- Outer upright of an office sideboard's cupboard. It carries the top, one door and one side of a movable shelf.
- Datum: lower front corner of the inner face, finished; y back, z up. 1 mm strips cover the front, rear and lower edges.
- Top lies at z 702. On a line 9 outside the inner face it has 8 mm dowels (18 long) at y 37 and 403, and bolts for 15 mm cams, 34 down, at y 101 and 339.
- Floor panel butts at z 9: dowels (12 proud) at y 37, 403; bolts with 11 mm wood thread at y 101, 339.
- Back butts at y 431, ending at the rear line, y 440: same dowels at z 55, 665; bolts at z 119, 601.
- Hinge plates, 3 thick: 3.5 × 16 screws at y 37, z 86, 118, 584, 616.
- Shelf pins, 4.9 × 8: y 37 and 357, seven heights at 32 pitch around z 339.5.
- Stands on steel plates at y 50–90 and 350–390, 13 under the inner side.
- Load: 625 N down; 140 N forward or back per hinge.
- 200 a year, dry office.

Nearly everything attaches to the inner face, so the part is a plain board drilled from that side and in its top edge only, and the outside stays clean. Melamine-faced MDF, 18 mm, puts the top's fittings in the middle of the edge. It is cut to 438 × 701 mm to leave room for the three edge strips.

A CNC router cuts the outline and drills the face in one set-up:
- dowel holes 8 × 12, leaving 6 mm of board;
- bolt pilots 3 × 12;
- hinge pilots 2.5 × 14.6, for 13 mm of screw, leaving 3.4 mm;
- two rows of seven 5 mm holes, 9 deep, for the pins;
- two cam bores 15 × 13.5, leaving 4.5 mm.

A horizontal borer adds four 8 mm holes in the top edge, 20 deep for dowels and 34 for bolts. The lower edge has no holes, because it bears on the plates: 625 N/(2 × 13 × 40 mm²) = 0.6 MPa.

CAD program (CadQuery, mm):

```python
"""Left end, without its edge strips. The origin is the middle of the board, with the inner face toward +x, y back and z up.

The brief's datum, the finished lower front corner of the inner face, is at (9, -220, -351.5).
"""

import cadquery as cq

DEPTH, HEIGHT = 460, 750
BOARD = 18
BAND = 1
FOOT_H = 30
BUMPER_H = 2
CASE_D = DEPTH - BOARD - BUMPER_H
FLOOR, CEILING = FOOT_H + BOARD, HEIGHT - BOARD
MID_Z = (FOOT_H + CEILING) / 2
BACK_Y = CASE_D - BOARD  # the inset back stiffens the carcass and is the counterweight to the open doors
SHELF_Z = MID_Z - BOARD / 2  # every compartment takes upright A4 lever-arch files, 320 high
REVEAL = 2
DOOR_H = CEILING - FOOT_H - 2 * REVEAL
ROW_D, ROW_PITCH, ROW_FRONT, ROW_DEPTH, ROW_HOLES = 5, 32, 37, 9, 7
ROW_YS = (ROW_FRONT, ROW_FRONT + 10 * ROW_PITCH)
CAM_D = 15
CAM_DEPTH = 13.5
CAM_EDGE = 34
PIN_HOLE = 8
PIN_PILOT = 3
PIN_PILOT_DEPTH = 12
DOWEL_HOLE = 8
DOWEL_IN_FACE = 12
DOWEL_IN_EDGE = 20
DOWEL_TO_CAM = 2 * ROW_PITCH
HINGE_IN = 100
SCREW_PILOT = 2.5
SCREW_PILOT_DEPTH = 14.6


def seam(middle, length):
    """Where the two cam pins and the two dowels sit along a seam."""
    dowel = length / 2 - ROW_FRONT
    pin = dowel - DOWEL_TO_CAM
    return (middle - pin, middle + pin), (middle - dowel, middle + dowel)


SIZE_Y, SIZE_Z = CASE_D - 2 * BAND, CEILING - FOOT_H - BAND
CENTRE_Y, CENTRE_Z = CASE_D / 2, (FOOT_H + BAND + CEILING) / 2

# Sketch planes on the inner face and the top edge: y from the finished front edge, z from the ground, FOOT_H below the finished lower edge
INNER_FACE = cq.Workplane("YZ", origin=(BOARD / 2, -CENTRE_Y, -CENTRE_Z))
TOP_EDGE = cq.Workplane("XY", origin=(0, -CENTRE_Y, SIZE_Z / 2))

PIN_YS, DOWEL_YS = seam(CASE_D / 2, CASE_D)
PIN_ZS, DOWEL_ZS = seam((FLOOR + CEILING) / 2, CEILING - FLOOR)
BOTTOM_Z = FOOT_H + BOARD / 2
BACK_MID_Y = BACK_Y + BOARD / 2

face_pins = [(y, BOTTOM_Z) for y in PIN_YS] + [(BACK_MID_Y, z) for z in PIN_ZS]
face_dowels = [(y, BOTTOM_Z) for y in DOWEL_YS] + [(BACK_MID_Y, z) for z in DOWEL_ZS]
shelf_rows = [
    (y, SHELF_Z - ROW_D / 2 + (k - ROW_HOLES // 2) * ROW_PITCH)
    for y in ROW_YS
    for k in range(ROW_HOLES)
]
plate_pilots = [
    (ROW_FRONT, MID_Z + hinge * (DOOR_H / 2 - HINGE_IN) + side * ROW_PITCH / 2)
    for hinge in (-1, 1)
    for side in (-1, 1)
]

end = cq.Workplane("XY").box(BOARD, SIZE_Y, SIZE_Z)

# Bottom and back butt on the inner face
end = end.copyWorkplane(INNER_FACE).pushPoints(face_pins).hole(PIN_PILOT, PIN_PILOT_DEPTH)
end = end.copyWorkplane(INNER_FACE).pushPoints(face_dowels).hole(DOWEL_HOLE, DOWEL_IN_FACE)

# The top edge butts on the top
end = (
    end.copyWorkplane(INNER_FACE)
    .pushPoints([(y, CEILING - CAM_EDGE) for y in PIN_YS])
    .hole(CAM_D, CAM_DEPTH)
)
end = end.copyWorkplane(TOP_EDGE).pushPoints([(0, y) for y in PIN_YS]).hole(PIN_HOLE, CAM_EDGE)
end = end.copyWorkplane(TOP_EDGE).pushPoints([(0, y) for y in DOWEL_YS]).hole(DOWEL_HOLE, DOWEL_IN_EDGE)

# Shelf pins and hinge plates
end = end.copyWorkplane(INNER_FACE).pushPoints(shelf_rows).hole(ROW_D, ROW_DEPTH)
end = end.copyWorkplane(INNER_FACE).pushPoints(plate_pilots).hole(SCREW_PILOT, SCREW_PILOT_DEPTH)

result = end
```
